Air and dust pass from a robot vacuum's floating brush deck into its dust box through this part, which must seal against 4,000 Pa while the deck swings up by 5.2°. Measured from the deck's pivot, the deck's outlet is a rectangular spout, 56 mm wide and 20 mm high outside, from the pivot's own height to 20 mm above it, and it ends 92 mm behind it. Facing it is a smooth seat curved about the pivot at a radius of 102.6 mm, with an inlet 50 mm wide from 7 to 21 mm above the pivot; the seat is welded to the box and comes away with it when the box is pulled out backward by hand for emptying.

A fixed bellows would have to be unplugged each time the box comes out, so the seal only rests against its seat. It is a silicone cuff with a flared lip, compression moulded, because silicone stays supple at a thickness of 1 mm.

The cuff's opening is 0.3 mm small on every side and stretches over the last 6 mm of the spout. From there the wall flares outward, so the outside air presses the lip onto the seat when the fan runs. The lip's edge is cut to a radius of 103.2 mm about the pivot, 0.6 mm into the seat, and that squeeze stays the same at every angle.

The inside of the lip's lower edge starts 3 mm below the pivot's height and rises by 9.4 mm with the deck. At 5.2° it is still about 0.6 mm below the inlet, so the lip surrounds the inlet over the whole swing.

The part in build123d (millimetres):

```python
"""Throat boot. A cuff on the deck's throat, and a thin flared lip that slides on the seat as the deck floats.

x is the robot's right, y its forward direction and z the height above the plane that its wheels stand on. The deck's pivot lies at y = 42, z = 22.
"""

from build123d import *

DRAFT = 0.6
DECK_PIVOT = (42, 22)
THROAT_X, THROAT_Z, THROAT_TOP, THROAT_Y = 28, 22, 42, -50
SEAT_R = 102.6
LIP_SQUEEZE = 0.6


def discs(d, *places):
    with BuildSketch() as sketch:
        with Locations(*(places or [(0, 0)])):
            Circle(d / 2)
    return sketch.sketch


def outline(points, r=0):
    """A polygon; a third number in a point is that corner's own radius."""
    with BuildSketch() as sketch:
        with BuildLine():
            Polyline(*(p[:2] for p in points), close=True)
        make_face()
        for p in points:
            if radius := p[2] if len(p) > 2 else r:
                fillet(sketch.vertices().sort_by_distance((p[0], p[1], 0))[0], radius)
    return sketch.sketch


def rect(x0, x1, y0, y1, r=0):
    (x0, x1), (y0, y1) = sorted((x0, x1)), sorted((y0, y1))
    return outline([(x0, y0), (x1, y0), (x1, y1), (x0, y1)], r)


def prism(sketches, start, end, lean=DRAFT, along="z"):
    """Sketches extruded from start to end, their sides leaning in by lean. Along x a sketch lies in (y, z), along y in (x, z)."""
    plane, sign = {"z": (Plane.XY, 1), "x": (Plane.YZ, 1), "y": (Plane.XZ, -1)}[along]
    base, solids = plane.offset(sign * start), []
    way = plane.z_dir * sign * (end - start)
    for sketch in sketches if isinstance(sketches, list) else [sketches]:
        for face in sketch.faces():
            solid = Solid.extrude(base * face, way)
            if lean:
                flanks = [f for f in solid.faces() if abs(f.normal_at().dot(plane.z_dir)) < 0.5]
                solid = solid.draft(flanks, Plane(base.origin, z_dir=way), lean)
            solids.append(solid)
    return solids


def flared(*sections):
    """A solid ruled through placed sketches."""
    return Solid.make_loft([section.face().outer_wire() for section in sections], ruled=True)


def across(sketch, y):
    """A sketch in (x, z), set at y."""
    return Plane.XZ.offset(-y) * sketch


def deck_sweep(r):
    """All within r of the deck's pivot."""
    return prism(discs(2 * r, DECK_PIVOT), -50, 50, 0, "x")[0]


def boot_plan(grow):
    return rect(-THROAT_X - grow, THROAT_X + grow, THROAT_Z - grow, THROAT_TOP + grow, max(grow, 0) + 1.2)


def boot_lip(grow):
    middle = (THROAT_Z + THROAT_TOP) / 2
    return across(boot_plan(grow), 0).moved(Pos(0, -61.3, middle) * Rot(-5.5, 0, 0) * Pos(0, 0, -middle))


def boot_bore():
    return flared(across(boot_plan(-0.3), THROAT_Y + 6), across(boot_plan(-0.3), THROAT_Y - 3), boot_lip(3.6))


with BuildPart() as part:
    add(flared(across(boot_plan(0.7), THROAT_Y + 6), across(boot_plan(0.9), THROAT_Y - 3), boot_lip(4.6)))
    add(boot_bore(), mode=Mode.SUBTRACT)
    add(deck_sweep(SEAT_R + LIP_SQUEEZE), mode=Mode.INTERSECT)

result = part.part
```
